On a joystick's 6.94 mm shaft, which tilts 7.5 degrees each way, this part presses the switches and meets the stop. Taking the pivot's centre as datum, with depths in mm below it, a spring 11.8 across pushes down on the part with 8 N at 21.3, a clip holds it up at 29.5, and a 9.5 mm hub comes down inside the spring to 21.3 when the ball is pulled. Four switch noses point inward, 8.2 from the axis, between 16.7 and 20.9; they close after 1.2 of travel and bottom at 2.5. The stop is a square opening from 23.9 to 26.4, 16.8 wide at the top and 17.4 at the bottom, and a hard shove presses the part against it with 233 N. 3,000 a year, indoors.

It needs two diameters: a cup for the switches and a neck for the stop. The cup is 14.8 mm across at its floor and leaves about 0.75 mm to each nose at rest. At full tilt it presses a nose 2.0 mm, past closing and 0.5 mm short of the bottom.

The neck is 10.4 mm, which meets the opening at 7.5 degrees. The shove bears on the shaft over about 2.5 mm: 233 / (6.94 x 2.5) = 13 MPa, modest for acetal. Acetal also slides well on the noses and the stop without grease.

The spring sits inside the cup with 0.2 mm of room round it, on a floor 1.7 mm thick that also receives the hub. The bore is 7.1 mm, so the part can turn on the shaft and spread its wear.

It is injection moulded with walls of 1.3 to 1.7 mm and 0.6 degrees of draft. Fillets of 0.4 mm ease the corners where cup and neck meet the floor.

The model, in FreeCAD:

```python
"""Actuator."""

from math import radians, tan
import FreeCAD as App
import Part
from FreeCAD import Vector

THIN_STEEL = 1.21
DRAFT = 0.6
SLOPE = tan(radians(DRAFT))
DECK_Z = -6.5
CLIP_Z = -29.5
SEAT_T = 1.6
SPRING_D = 11.8
SPRING_FITTED = 12
ACTUATOR_R, ACTUATOR_TOP, ACTUATOR_FLOOR, ACTUATOR_BORE, NECK_R = 7.4, -15.5, 1.7, 7.1, 5.2
GATE_T = 2.5
SEAT_Z = DECK_Z - THIN_STEEL
SPRING_Z = SEAT_Z - SEAT_T - SPRING_FITTED
BOARD_T = 1.6
SWITCH_BOARD_Z = -12
MICRO = (15.9, 27.8, 10.3)
GATE_Z = SWITCH_BOARD_Z - BOARD_T - MICRO[2] - GATE_T

cup, floor = SPRING_D / 2 + 0.2, SPRING_Z - ACTUATOR_FLOOR
neck = NECK_R + (floor - GATE_Z) * SLOPE
profile = [
    (ACTUATOR_BORE / 2, CLIP_Z),
    (NECK_R + (CLIP_Z - GATE_Z) * SLOPE, CLIP_Z),
    (neck, floor),
    (ACTUATOR_R, floor),
    (ACTUATOR_R + (ACTUATOR_TOP - floor) * SLOPE, ACTUATOR_TOP),
    (cup + 0.1, ACTUATOR_TOP),
    (cup, SPRING_Z),
    (ACTUATOR_BORE / 2 + (SPRING_Z - CLIP_Z) * SLOPE, SPRING_Z),
]
wire = Part.makePolygon([Vector(r, 0, z) for r, z in profile + profile[:1]])
actuator = Part.Face(wire).revolve(Vector(0, 0, 0), Vector(0, 0, 1), 360)

# the inner corners: neck to floor, and cup to spring seat
corners = [
    e for e in actuator.Edges
    if isinstance(e.Curve, Part.Circle)
    and min(abs(e.Curve.Radius - neck), abs(e.Curve.Radius - cup)) < 1e-4
]
actuator = actuator.makeFillet(0.4, corners)

result = actuator
Part.show(result)
```
